- Removable belly cover, 300 mm outside diameter, for the forward middle of a flooded underwater vehicle; 12 a year.
- Datum: station 0 on the hull axis, forward positive; angles from the keel. Two frames behind it, 40 mm wide and centred at stations 125 and 402, have 147 mm radius.
- Next skin ends at −1.75; the nose shell starts at 690.5. The upper cover meets it at axis height.
- M4 threads in the hull: station 11 at ±45°, station 679 at ±60°.
- A 164 mm round sensor is centred at −70 on the keel; the cover must come off past it.
- Two M6 weight studs with nuts: stations 113 and 137, on the keel.
- Thruster leads with 21 mm plugs enter near station 210 at ±35°.
- Optional 12 mm bolt sleeves: station 414, ±25°.
- A 25 mm wide cradle bears near station 414 with 0.5 kN, or twice that when set down hard.
- Sun may warm it 40 K above the aluminium hull. Water must drain when lifted.

A single curve suits flat sheet: 3 mm ASA, cut flat, bent hot over a form and painted. It needs no closed mould and fills the space from 147 to 150 mm radius, so the frames back it near the cradle.

Heat is the main problem. Over 685 mm and 40 K, ASA grows about 0.0001 × 685 × 40 = 2.7 mm. The two aft screws are countersunk and fix the cover. The forward pair sit in 9 mm slots, and the front edge stops 3.5 mm short of the nose shell. Openings round the studs and bolt sleeves are 2 mm longer than clearance alone needs, for the same movement.

An 85 mm radius scallop in the aft edge clears the round sensor by 3 mm. The lead slots are 64 x 24, so a 21 mm plug passes. Three 8 mm holes on the keel and four 5 mm holes higher up drain it. Two of the small ones, at station 382, are half covered by the edge of a frame and must move to 376, clear of it. The keel holes, one in each of the three spaces that the frames leave, let out the last of the water.

The model, in CadQuery:

```python
"""Lower fore skin, drawn keel up: +Z points to the keel, which is the crown that angles count from; only DRAIN_A, FRAME_SKID_A, SIDE_CABLE_A and PAYLOAD_CABLE_A count from the top of the hull. x is the brief's station plus 790."""

from math import asin, cos, degrees, radians, sin
import cadquery as cq

HULL_R, SKIN = 150, 3
MID_SEAM, BOW_SEAM, SEAM = 790, 1480, 1
GROWTH_GAP, GROWTH_SLOT, GROWTH_ROOM = 3.5, 9, 2  # slots under its screws, and what its openings are lengthened by
SKIN_SCREW_A, SEAM_SCREW_A, SKIN_SCREW_X = 60, 45, 11
VENT_X, DRAIN_A, DRAIN_D = (298, 545, 870, 1172), 104, 5
KEEL_DRAIN_X, KEEL_DRAIN_D = (60, 200, 410, 850, 1050, 1330), 8
FRAME_X = (105, 288, 535, 915, 1192)
FRAME_SKID_X, FRAME_SKID_A = -12, 155
KEEL_STUD_X = 12
KEEL_STUD_HOLE = 16
SIDE_CABLE_X, SIDE_CABLE_A, SIDE_CABLE_SLOT = 1000, 145, (64, 24)  # a thruster's plug passes the slot
SONAR_X = 720
LOG_D = 164
LOG_PLAY = 3
YOKE_SLEEVE_D = 12
CLEARANCE = {3: 3.4, 4: 4.5, 5: 5.5, 6: 6.6, 8: 9, 10: 11}
SUNK_HEAD = 2.24
SINK = 0.2
BOTH = (1, -1)


def above_hull(x, angle):
    """A workplane 1 mm outside the skin, facing out, with its x along the hull."""
    out = cq.Vector(0, sin(radians(angle)), cos(radians(angle)))
    return cq.Workplane(cq.Plane(cq.Vector(x, 0, 0) + out * (HULL_R + 1), (1, 0, 0), out))


def growing(x, angle, d, length=0):
    """An opening round something that stands on the hull, lengthened toward the skin's fixed end."""
    return x - GROWTH_ROOM / 2, angle, length + d + GROWTH_ROOM, d


def skin_openings():
    """Holes and slots of the skin: station, angle from its crown, length along the hull, length round it."""
    found = [(x, 0, KEEL_DRAIN_D, KEEL_DRAIN_D) for x in KEEL_DRAIN_X[3:]]
    found.append(growing(FRAME_X[3], 0, KEEL_STUD_HOLE, 2 * KEEL_STUD_X))
    for s in BOTH:
        found += [
            (BOW_SEAM - SKIN_SCREW_X - GROWTH_ROOM / 2, s * SKIN_SCREW_A, GROWTH_SLOT, CLEARANCE[4]),
            growing(FRAME_X[4] - FRAME_SKID_X, s * (180 - FRAME_SKID_A), YOKE_SLEEVE_D + 3),
            (SIDE_CABLE_X, s * (180 - SIDE_CABLE_A), *SIDE_CABLE_SLOT),
        ]
        found += [(x, s * (180 - DRAIN_A), DRAIN_D, DRAIN_D) for x in VENT_X[2:]]
    return found


def make_lower_fore_skin():
    # First and last station, and the angle at the long edges
    first, last = MID_SEAM + GROWTH_GAP / 2, BOW_SEAM + SEAM / 2 - GROWTH_GAP
    edge = 90 - degrees(asin(SEAM / 2 / HULL_R))
    tilt = radians(90 - edge)
    skin = (
        cq.Workplane(cq.Plane((0, 0, 0), (1, 0, 0), (0, -sin(tilt), cos(tilt))))
        .center((first + last) / 2, HULL_R - SKIN / 2)
        .rect(last - first, SKIN)
        .revolve(
            2 * edge,
            (-(first + last) / 2, -(HULL_R - SKIN / 2), 0),
            (-(first + last) / 2 + 1, -(HULL_R - SKIN / 2), 0),
        )
    )

    for x, a, along, across in skin_openings():
        outline = above_hull(x, a)
        outline = outline.circle(along / 2) if along == across else outline.slot2D(along, across)
        skin = skin.cut(outline.extrude(-10))

    # The lower skins come off past the velocity log, which stays sealed in the hull.
    skin = skin.cut(
        cq.Workplane("XY").center(SONAR_X, 0).circle(LOG_D / 2 + LOG_PLAY).extrude(HULL_R + 1)
    )

    # Sunk screws fix the skin at its aft end, to the centre ring.
    head = round(SUNK_HEAD * 4 + 2 * SINK, 2)
    for s in BOTH:
        skin = skin.copyWorkplane(above_hull(MID_SEAM + SKIN_SCREW_X, s * SEAM_SCREW_A)).cskHole(
            CLEARANCE[4], head + 2, 90, depth=SKIN + 3  # the cone starts 1 mm above the hull
        )
    return skin


result = make_lower_fore_skin()
```
